- This piece holds a mower's 100 W blade motor upright and slides with it to set the cutting height. It must keep water out and carry the motor's heat down to the blade's draught.
- Datum: the motor's mounting face, z up.
- Motor: 57 across, 55 high, pilot 22 × 1.9, four M4 holes on a 40 mm circle. Its 10 mm shaft points down through a 10 × 26 × 7 seal.
- Guide: a 66 mm bore, 62 long. Its lower edge is at z −6.6 in the highest position and 38.4 in the lowest. An O-ring rubs 5 mm above that edge.
- Lifting nut: an 8 mm trunnion enters from the front at z 61 and is clipped inside. It carries about 15 N and holds 0.6 N m of motor torque.
- A blade guard bolts on at z −11, with four M4 screws on a 57 mm circle.
- 4,000 a year.

Heat, a sliding fit and a seal face meet on one part, so it is turned from 6061-T6 aluminium. A plastic cup would hold the heat in.

The outside is 65.8 mm, 0.2 less than the guide. The wall reaches up to z 79, so 40 mm is still guided at the lowest position; the tilt is then at most 0.2/40, or 0.3°. The bore is 59 mm, which clears the motor by 1 mm all round and leaves a 3.4 mm wall.

The floor is 11 mm thick in all. The upper 4 mm centres and carries the motor. The lower 7 mm houses the shaft seal and sinks the motor screws in 7.4 mm counterbores, which also centre a sealing ring under each head. The guard's tapped holes are blind, so they need no seal.

The trunnion's hole starts at z 57, above the motor and 11 mm above the highest place the O-ring reaches, so the ring never crosses it.

The model, in CadQuery:

```python
"""Motor cup. Of aluminium: it takes the motor's heat down to the blade's draught, and its turned outside is guide and seal face.

Here z 0 is the shoulder over the shaft seal, 4 mm below the motor's mounting face.
"""

import cadquery as cq

SHIELD_PCD = 57
CUP_D = 65.8
CUP_BORE = 59
CUP_H, CUP_SKIRT, CUP_FLOOR, CUP_PILOT, CUP_SEAL_D = 83, 7, 4, 22.05, 26  # seats of the motor and of a shaft seal 10 x 26 x 7
CUP_SCREW_HOLE, CUP_SCREW_SINK, CUP_TAP = 4.3, 7.4, 7.6  # the counterbore centres a bonded seal
LUG_Z = 59
LUG_H = 12
TRUNNION_D = 8
BLADE_MOTOR_PCD = 40


def turned(*profile):
    """A body of revolution about z, from points (radius, z)."""
    return cq.Workplane("XZ").polyline(profile).close().revolve(360, (0, 0, 0), (0, 1, 0))


r, bore, seat, pilot_r = CUP_D / 2, CUP_BORE / 2, CUP_SEAL_D / 2, CUP_PILOT / 2
cup = turned((pilot_r, 0), (seat, 0), (seat, 0.5 - CUP_SKIRT), (seat + 0.5, -CUP_SKIRT), (r - 0.8, -CUP_SKIRT), (r, 1.5 - CUP_SKIRT),
             (r, CUP_H - 0.5), (r - 0.5, CUP_H), (bore + 0.5, CUP_H), (bore, CUP_H - 0.5), (bore, CUP_FLOOR), (pilot_r, CUP_FLOOR))

screws = cq.Workplane("XY").polarArray(BLADE_MOTOR_PCD / 2, 45, 360, 4)
cup = cup.cut(screws.circle(CUP_SCREW_HOLE / 2).extrude(CUP_FLOOR))
cup = cup.cut(screws.circle(CUP_SCREW_SINK / 2).extrude(-CUP_SKIRT))

tap = turned((0, -CUP_SKIRT), (2, -CUP_SKIRT), (2, CUP_TAP - CUP_SKIRT), (1.65, CUP_TAP - CUP_SKIRT), (1.65, CUP_TAP + 1.1 - CUP_SKIRT), (0, CUP_TAP + 1.7 - CUP_SKIRT))
for x, y in [(SHIELD_PCD / 2, 0), (0, SHIELD_PCD / 2), (-SHIELD_PCD / 2, 0), (0, -SHIELD_PCD / 2)]:
    cup = cup.cut(tap.translate((x, y, 0)))

trunnion = cq.Workplane("YZ", origin=(-r, 0, LUG_Z + LUG_H / 2)).circle(TRUNNION_D / 2).extrude(r - bore + 2)
cup = cup.cut(trunnion)

result = cup
```
